This is the clockwise propeller, seen from above, of a toy quadcopter that weighs about 38 g. It hangs under its motor and pushes up.

Datum: the underside of the motor's guard. A plain 0.8 mm shaft stands 3.75 mm out of it. The motor gives 0.5 N mm at 40,000 rpm, and from that we want 12.5 g of lift.

The craft folds. The propeller passes in through a slot 8.7 mm wide at its narrow end, and then stands upright beside a 1.5 mm rod, whose centre is 7.85 mm from the datum along the shaft. Three more propellers surround the same rod at 90° steps, so stay inside your own quarter. Above the shaft there are 17.8 mm to a floor.

It will hit walls and furniture and must come off by hand. Our press won't reliably fill a broad wall under 0.6 mm. Yearly quantity: 200,000.

The folded space sets the diameter. With 17.8 mm up to the floor, I take a blade radius of 16.9 mm, two blades, and a chord of up to 7.1 mm. The trailing edge then stays about 0.5 mm inside its quarter.

Blades that hit furniture should bend, so I mould them in nylon. The crest is at least 0.6 mm thick, our press's limit, out to 14.5 mm radius and thins to 0.3 mm at the tip; the edges are 0.2 mm. The blade twists from about 31° near the hub to 12° near the tip, because the inner part moves more slowly.

The hub is 3 mm across and 4.5 mm long, with a rounded end toward the rod. Its bore is 3.25 mm deep with four crush ribs, so it pushes on and pulls off. The shaft bottoms in it, which takes the lift and leaves a 0.5 mm running gap. Lift per rotor needs a test.

The model, in build123d:

```python
"""Propeller A. Turns clockwise, seen from above. Z points up along the shaft; z = 0 is the hub's top, 0.5 mm under the motor's guard."""

import math
from build123d import *

DRAFT, FINE_DRAFT = 1.0, 0.6
CRUSH, CRUSH_PLAY = 0.2, 0.04  # a pressed bore's four ribs are this tight, and its wall has play
SHAFT_D = 0.8
SHAFT_L = 4.8
CAGE_FLOOR = 1.05
HUB_D, HUB_L, HUB_GAP = 3.0, 4.5, 0.5
BLADE_T, BLADE_EDGE, CAMBER = 0.6, 0.2, 0.05  # the crest is the least wall that nylon fills
BLADE_FORM = [(-1, 0), (-0.75, 0.7), (0, 1), (0.75, 0.8), (1, 0)]  # the swell of a section, from the trailing to the leading edge
BLADE = [(0.8, 0.9, -0.7, -0.9, -2.2, 0.85), (3, 1.5, -0.5, -2.0, -2.6, 0.75), (6, 2.3, -0.4, -3.2, -2.8, 0.65), (9, 2.9, -0.4, -3.8, -2.7, BLADE_T),
         (12, 3.1, -0.45, -3.7, -2.3, BLADE_T), (14.5, 2.9, -0.5, -2.8, -1.75, BLADE_T), (16.1, 2.4, -0.55, -1.3, -1.25, 0.55), (16.9, 1.8, -0.65, 0.4, -0.9, 0.3)]
PIP_R, PIP_D = 10.5, 0.9  # a pip under each blade marks the anticlockwise propeller; this one has none
UP = (Align.CENTER, Align.CENTER, Align.MIN)


def lean(depth, angle=DRAFT):
    return abs(depth) * math.tan(math.radians(angle))


def level(z):
    return Plane.XY.offset(z)


def boss(x, y, d, tip, root, angle=FINE_DRAFT):
    """A round boss or core pin that is d across at its tip and grows by its draft toward its root."""
    grown = d / 2 + lean(root - tip, angle)
    with BuildPart() as solid:
        with Locations((x, y, min(tip, root))):
            Cone(*((d / 2, grown) if tip < root else (grown, d / 2)), abs(root - tip), align=UP)
    return solid.part


def crush_ribs(d, mouth, floor):
    """Four sharp ribs along a bore for a smooth part of diameter d; they rise from the wall behind the mouth."""
    crest, foot, ramp = (d - CRUSH) / 2, d / 2 + 0.3, mouth + math.copysign(0.6, floor - mouth)
    with BuildPart() as rib:
        for z, tip in ((mouth, d / 2 + 0.15), (ramp, crest), (floor, crest)):
            with BuildSketch(level(z)):
                Polygon((tip, 0), (foot, -lean(foot - tip, 30)), (foot, lean(foot - tip, 30)), align=None)
        loft(ruled=True)
    return [Rot(0, 0, angle) * rib.part for angle in range(0, 360, 90)]


def camber_point(row, hand, place):
    """A point (y, z) in the middle of a blade's section, from -1 at the trailing to 1 at the leading edge; hand is 1 for anticlockwise."""
    _, lead_y, lead_z, trail_y, trail_z, _ = row
    share = (1 + place) / 2
    return Vector(hand * (trail_y + share * (lead_y - trail_y)), trail_z + share * (lead_z - trail_z) + CAMBER * (lead_y - trail_y) * (1 - place ** 2))


hand = -1

with BuildPart() as blade:
    for row in BLADE:
        chord = camber_point(row, hand, 1) - camber_point(row, hand, -1)
        halves = [(place, (BLADE_EDGE + swell * (row[-1] - BLADE_EDGE)) / 2 * chord.length / abs(chord.X)) for place, swell in BLADE_FORM]
        faces = [[camber_point(row, hand, place) + (0, side * half) for place, half in halves] for side in (1, -1)]
        with BuildSketch(Plane.YZ.offset(row[0])):
            with BuildLine():
                Spline(*faces[0])
                Line(faces[0][-1], faces[1][-1])
                Spline(*faces[1][::-1])
                Line(faces[1][0], faces[0][0])
            make_face()
    loft()
    if hand > 0:
        add(boss(PIP_R, 0, PIP_D, -1.7, -1.05, 10))
with BuildPart() as prop:
    with BuildSketch(Plane.YZ):
        with BuildLine():
            Polyline((0, -HUB_L), (0, 0), (HUB_D / 2, 0), (HUB_D / 2, HUB_D / 2 - HUB_L))
            RadiusArc((HUB_D / 2, HUB_D / 2 - HUB_L), (0, -HUB_L), HUB_D / 2)
        make_face()
    revolve(axis=Axis.Z)
    with PolarLocations(0, 2):
        add(blade.part)
    # The shaft bottoms in the bore, which takes the thrust and sets the hub's gap
    depth = SHAFT_L - CAGE_FLOOR - HUB_GAP
    CounterSinkHole((SHAFT_D + CRUSH_PLAY) / 2, SHAFT_D / 2 + 0.2, depth, 90)
    add(crush_ribs(SHAFT_D, -0.2, -depth))

result = prop.part
```
